Design the pinion that goes on the servo's motor. The shaft is 1.0 mm with a flat, 0.85 across, and ends 1.6 mm above the pinion's lower end, which is the datum. The motor's boss is 0.1 mm below that end.

It drives a 21-tooth wheel, module 0.2, 25 degrees, shift -0.3, with its axis 3.0 mm away and its face from z 0.95 to 1.55; ratio 2.333. The wheel's tips reach within 0.8 mm of the motor's axis. Stall torque is 1.8 mN m, speed up to 20,700 rpm with many reversals. The motor goes in with the pinion already on, through a 3.04 mm hole, and the pinion then turns in a 2.8 mm recess above it, which ends at z 1.7. It must keep its grip in damp air. 60,000 a year.

A 9-tooth pinion of module 0.2 leaves only 0.25 mm between its roots and the bore, too little to rely on for a press fit. A hub 2.6 mm across and 0.8 mm long adds a 0.8 mm wall round the shaft. It has 0.1 mm of room all round in the 2.8 mm recess and ends 0.15 mm under the wheel.

The bore is 0.02 mm under the shaft's size and has a matching flat along its length, so the torque doesn't depend on friction alone. Acetal takes up little water and keeps that fit where nylon would swell and loosen. It also runs well against a nylon wheel.

The teeth run to z 1.55, level with the wheel's top. The piece is injection moulded, parted under the hub and gated into the hub's side, away from the teeth. On a round hub the gate's stub would rub in the recess if it stood out by more than 0.1 mm, so the hub has a flat 0.15 mm deep at the gate, along its whole length. That gives the stub 0.25 mm of room and leaves a 0.65 mm wall round the shaft there. The flat lies opposite the bore's flat, under a gap between two teeth, and 1.15 mm from the axis, level with the teeth's tips: no tooth hangs over it to catch in the mould.

A 0.1 mm lead-in starts the bore's round side on the shaft. If it ended there it wouldn't reach the bore's flat, whose square edge would overlap the shaft's flat by 0.01 mm and could be shaved off. So the same 45 degree cone runs on to z 0.25, where it meets the flat.

The part in OpenSCAD (millimetres):

```openscad
// Motor pinion. Acetal, which doesn't swell; its hub grips the motor's shaft and bears on the flat.

$fn = 96;

PIN_LEAD_IN = 0.1;
PUSH_FIT = 0.02;
MODULE = 0.2;
TEETH = 9;
SHIFT = 0.3;  // in modules
BACKLASH = 0.03;
PRESSURE_ANGLE = 25;
ADDENDUM = 0.95;
DEDENDUM = 1.08;
MOTOR_SHAFT_D = 1.0;
MOTOR_SHAFT_AF = 0.85;
PINION_L = 1.55;
PINION_HUB_D = 2.6;
PINION_HUB_L = 0.8;
GATE_FLAT = 0.15;  // depth of the hub's flat at the gate

FLANK_STEPS = 12;
ARC_STEPS = 12;
DEG = 180 / PI;  // degrees in a radian
eps = 0.01;

function polar(radius, angle) = radius * [cos(angle), sin(angle)];

function turned(p, angle) = [
    p.x * cos(angle) - p.y * sin(angle),
    p.x * sin(angle) + p.y * cos(angle)
];

// Involute spur teeth, the first one centred on +x; each root is one arc, tangent to both flanks.
module gear_outline(mod, teeth, shift, backlash, dedendum) {
    pitch_r = mod * teeth / 2;
    base_r = pitch_r * cos(PRESSURE_ANGLE);
    tip_r = pitch_r + mod * (ADDENDUM + shift);
    root_r = pitch_r + mod * shift - dedendum;
    thickness = mod * (PI / 2 + 2 * shift * tan(PRESSURE_ANGLE)) - backlash / 2;
    half_tooth = (thickness / (2 * pitch_r) + tan(PRESSURE_ANGLE)) * DEG - PRESSURE_ANGLE;
    half_gap = 180 / teeth - half_tooth;

    // Roll angles are in radians
    function flank_angle(roll) = half_tooth - roll * DEG + atan(roll);
    function flank(roll, side) = polar(base_r * norm([1, roll]), side * flank_angle(roll));

    // The radius that a root arc reaches if it leaves the flank at that roll angle
    function root_depth(roll) =
        let (a = roll * DEG + half_gap)
        base_r * (1 / cos(a) - tan(a) + roll);

    end = sqrt(pow(tip_r / base_r, 2) - 1);
    candidates = [for (k = [20:999]) end * k / 1000];
    least = min([for (roll = candidates) abs(root_depth(roll) - root_r)]);
    start = [for (roll = candidates) if (abs(root_depth(roll) - root_r) == least) roll][0];
    rolls = [for (k = [0:FLANK_STEPS]) start + (end - start) * k / FLANK_STEPS];

    // Root arc, with the middle of the gap along +x
    foot = polar(base_r * norm([1, start]), 180 / teeth - flank_angle(start));
    rise = foot.x - root_r;
    arc_r = (rise * rise + foot.y * foot.y) / (2 * rise);
    half_arc = atan2(foot.y, arc_r - rise);

    tooth = [
        for (roll = rolls) flank(roll, -1),
        for (k = [1:ARC_STEPS - 1]) polar(tip_r, flank_angle(end) * (2 * k / ARC_STEPS - 1)),
        for (k = [FLANK_STEPS:-1:0]) flank(rolls[k], 1),
        for (k = [1:ARC_STEPS - 1])
            let (a = half_arc * (2 * k / ARC_STEPS - 1))
            turned([root_r + arc_r - arc_r * cos(a), arc_r * sin(a)], 180 / teeth)
    ];
    polygon([for (k = [0:teeth - 1]) for (p = tooth) turned(p, k * 360 / teeth)]);
}

// A tooth lies on the line of centres.
module pinion_outline() {
    gear_outline(MODULE, TEETH, SHIFT, BACKLASH, MODULE * DEDENDUM);
}

// A shaft's section, its flat toward +x.
module keyed_section(diameter, across, play = 0) {
    difference() {
        circle(d = diameter + play);
        translate([across + (play - diameter) / 2, -diameter / 2])
            square(diameter);
    }
}

module hub_section() {
    difference() {
        circle(d = PINION_HUB_D);
        // Flat for the gate's stub, under a gap between two teeth
        translate([GATE_FLAT - PINION_HUB_D * 3 / 2, -PINION_HUB_D / 2])
            square(PINION_HUB_D);
    }
}

bore_r = (MOTOR_SHAFT_D - PUSH_FIT) / 2;

difference() {
    union() {
        linear_extrude(PINION_L)
            pinion_outline();
        linear_extrude(PINION_HUB_L)
            hub_section();
    }
    translate([0, 0, -eps])
        linear_extrude(PINION_L + 2 * eps)
            keyed_section(MOTOR_SHAFT_D, MOTOR_SHAFT_AF, -PUSH_FIT);
    // Lead-in at 45 degrees that reaches the bore's flat
    translate([0, 0, -eps])
        cylinder(h = bore_r + eps, r1 = bore_r + PIN_LEAD_IN + eps, r2 = PIN_LEAD_IN);
}
```
